On each axis of a small belt-driven stage, a lever microswitch marks the home position just before a rubber stop. This part holds the switch and lets a fitter set it.

Datum: the midpoint between the switch's two screws, x along the switch, y toward the oncoming slider.

- Switch: 19.8 x 10.2 x 6.4 mm, its case reaching y 7.3, fixed by two M2 x 10 screws at x ±4.75. Its solder lugs point to -y, at x -8, 0.8 and 8, and must stay reachable.
- The machine offers two M3 threads at x -16 and -25, y -2.5.
- Setting range: at least 1 mm each way along y. The switch has only 1.2 mm of overtravel and should trip 0.8 mm before the stop.
- At the stop the slider's face is at y 8.7; no setting may let this part touch it.
- The same part fits both axes: 100 a year.

The switch's 1.2 mm of overtravel is less than the stack of tolerances between slider and stop, so the position must be set at assembly. Two slots, 3.4 mm wide and 4 mm between end centres, give 2 mm each way along y. Two screws 9 mm apart keep the plate from turning while it is set.

The slots sit beside the switch rather than under it, so a key reaches the screws with the switch fitted. About 4.8 mm of metal stays round them. Below the switch the edge steps up to y -4.5, which leaves the solder lugs open. The front edge is at y 6, so even at full setting, with the screws' play, it stops 0.5 mm short of the slider. The switch's own case reaches further, so the fitter can use only the first 1.4 mm forward.

Thickness comes from the M2 screws: after 6.4 mm of switch, 3.6 mm is left for thread, and 4.76 mm plate holds all of it. I laser the outline and slots in 5052, then drill and tap the two small holes, and tumble the edges.

CAD program (CadQuery, mm):

```python
"""Switch plate. A home switch screws to it, and is set in its two slots."""

import cadquery as cq

SIDES = (-1, 1)
CLEAR = {2: 2.4, 3: 3.4, 4: 4.5, 5: 5.5, 6: 6.6, 10: 11}
PLATE_T = 4.76
SWITCH_PITCH = 9.5
SWITCH_PLATE = [(-31.5, -11), (-9.5, -11), (-9.5, -4.5), (10, -4.5), (10, 6), (-31.5, 6)]
SWITCH_PLATE_HOLES, SWITCH_SETTING = [(-16, -2.5), (-25, -2.5)], 4
SWITCH_HOLES = [(s * SWITCH_PITCH / 2, 0) for s in SIDES]

result = (
    cq.Workplane("XY")
    .polyline(SWITCH_PLATE)
    .close()
    .extrude(PLATE_T)
    .edges("|Z")
    .fillet(2.5)
    .faces(">Z")
    .workplane(origin=(0, 0, 0))
    .pushPoints(SWITCH_PLATE_HOLES)
    .slot2D(SWITCH_SETTING + CLEAR[3], CLEAR[3], angle=90)
    .cutThruAll()
    .pushPoints(SWITCH_HOLES)
    .hole(2)  # M2
)
```
